- A hot chamber slides into its cabinet on two of these and then rests on them. They should pass little heat to the cabinet's steel floor.
- Datum: floor's upper face; y from the cabinet's front.
- Floor: flat from y = 5 to 391. Its rear lip is 14.5 mm high. M5 screws come up from below at y = 20 and 376, on the runner's centre line.
- Chamber's feet: undersides 15 mm above the floor, 30 mm long, from 8 mm inboard to 16 mm outboard of the line. They stop at y = 35 and 200, where M5 screws pass up into them, up to 1 mm out.
- The screw at y = 20 stands 8.5 mm proud, as the feet's stop. It enters a half-round notch, 5.5 mm across, in the front foot's front edge.
- Load: up to 260 N a foot.
- Feet at an estimated 100 °C, still to be measured.
- 2,000 a year.

The part is a bar that must insulate, carry a foot and hold a thread. GPO-3, a glass-polyester laminate, does all three. It is sawn from sheet, drilled and tapped, with no mould to pay for.

At 15 mm high it brings the feet to their level, 0.5 mm above the floor's rear lip, so the chamber slides in without catching. It is 380 mm long, nearly the whole floor, so the feet are carried from the rear edge to their stop.

Under each foot lie about 500 mm² of laminate: 0.5 MPa at 260 N, and 0.3 W/mK x 500 mm² / 15 mm = 0.01 W/K. Mild steel would pass over a hundred times as much. The chamber's screws remain a path for heat.

The 20 mm width leaves 6.5 mm beside the 7 mm holes, which give those screws 1 mm of play. The two end holes are tapped M5 through the full height, so the stop screw is held over 15 mm.

The part in build123d (millimetres):

```python
"""Runner. The chamber slides in on two of these, which keep its heat from the base.

The origin is on the floor's upper face, at the runner's middle, 198 mm behind the cabinet's front."""

from build123d import *

ROOMY = 7
LEG_W = 30
LEG_Y = (35, 200)
RUNNER_W, RUNNER_H, RUNNER_L, RUNNER_Y = 20, 15, 380, 198
UP = (Align.CENTER, Align.CENTER, Align.MIN)
RUNNER_TAPS = (LEG_Y[0] - LEG_W / 2, RUNNER_Y + RUNNER_L / 2 - 12)  # the front screw stands proud, to stop and centre the chamber

with BuildPart() as runner:
    Box(RUNNER_W, RUNNER_L, RUNNER_H, align=UP)
    for d, places in ((ROOMY, LEG_Y), (5, RUNNER_TAPS)):
        with Locations(*[(0, y - RUNNER_Y) for y in places]):
            Hole(d / 2)

result = runner.part
```
